Design the screw that clamps a quadcopter's arm to its hub, and that a depot undoes with a 5 mm hexagon key. Measured down from the top of a moulded cap, it passes a recess 6.3 mm across and 2 mm deep, then 4.2 mm holes, and meets an M4 thread that starts at 11 mm and is 9 mm deep. A spring washer, 11.8 mm outside, 6.5 mm inside and 1.6 mm thick, lies on the cap and must stay centred. Tightening torque is 1 N m. The screws are taken out often, outdoors and with dirty hands; 4,000 are needed each year.

Frequent use with a key in the wet points to stainless steel, and 303 turns well. At 1 N m the M4 thread carries about 1,250 N, which is 142 MPa on its 8.8 mm² stress area.

The shank is 19.6 mm long under the head. Washer and stack take 12.6 mm of it, so 7 mm engages and the tip stops 2 mm short of the thread's end. Only the last 10 mm are threaded. A shoulder 6 mm across and 3.1 mm long centres the washer and enters the cap's recess by 1.5 mm. The recess is 2 mm deep, so the shoulder never bottoms and the head always clamps.

The head is 10 mm across and 6.5 mm high. Its hexagon is broached 3.2 mm deep over a 5.1 mm pilot drilled to 4 mm, which leaves the broach only the corners to cut and gives the chips room.

CAD program (CadQuery, mm):

```python
"""Knob, with z = 0 at the underside of its head, which lies on the washer, 1.6 mm above the cap's top."""

import math
import cadquery as cq

KNOB_D, KNOB_H, KNOB_CHAMFER = 10, 6.5, 0.5
KNOB_SHOULDER = (6, 3.1)
KNOB_L = 19.6
KNOB_HEX, KNOB_HEX_DEPTH, KNOB_PILOT, KNOB_PILOT_DEPTH = 5, 3.2, 5.1, 4  # for a 5 mm hexagon key
LEAD_IN = 0.3


def drill_point(d, angle=118):
    return d / 2 / math.tan(math.radians(angle / 2))


def turned(points):
    """A solid of revolution about z from its half section (radius, z)."""
    return cq.Workplane("XZ").polyline(points).close().revolve(360, (0, 0, 0), (0, 1, 0))


shoulder, low = KNOB_SHOULDER[0] / 2, -KNOB_SHOULDER[1]
floor = KNOB_H - KNOB_PILOT_DEPTH
knob = turned([
    (0, -KNOB_L), (2 - KNOB_CHAMFER, -KNOB_L), (2, KNOB_CHAMFER - KNOB_L), (2, low), (shoulder - LEAD_IN, low), (shoulder, low + LEAD_IN),
    (shoulder, 0), (KNOB_D / 2, 0), (KNOB_D / 2, KNOB_H - KNOB_CHAMFER), (KNOB_D / 2 - KNOB_CHAMFER, KNOB_H),
    (KNOB_PILOT / 2, KNOB_H), (KNOB_PILOT / 2, floor), (0, floor - drill_point(KNOB_PILOT, 140)),
])
hexagon = (
    cq.Workplane("XY")
    .workplane(offset=KNOB_H)
    .polygon(6, KNOB_HEX / math.cos(math.radians(30)))
    .extrude(-KNOB_HEX_DEPTH)
)

result = knob.cut(hexagon)
```
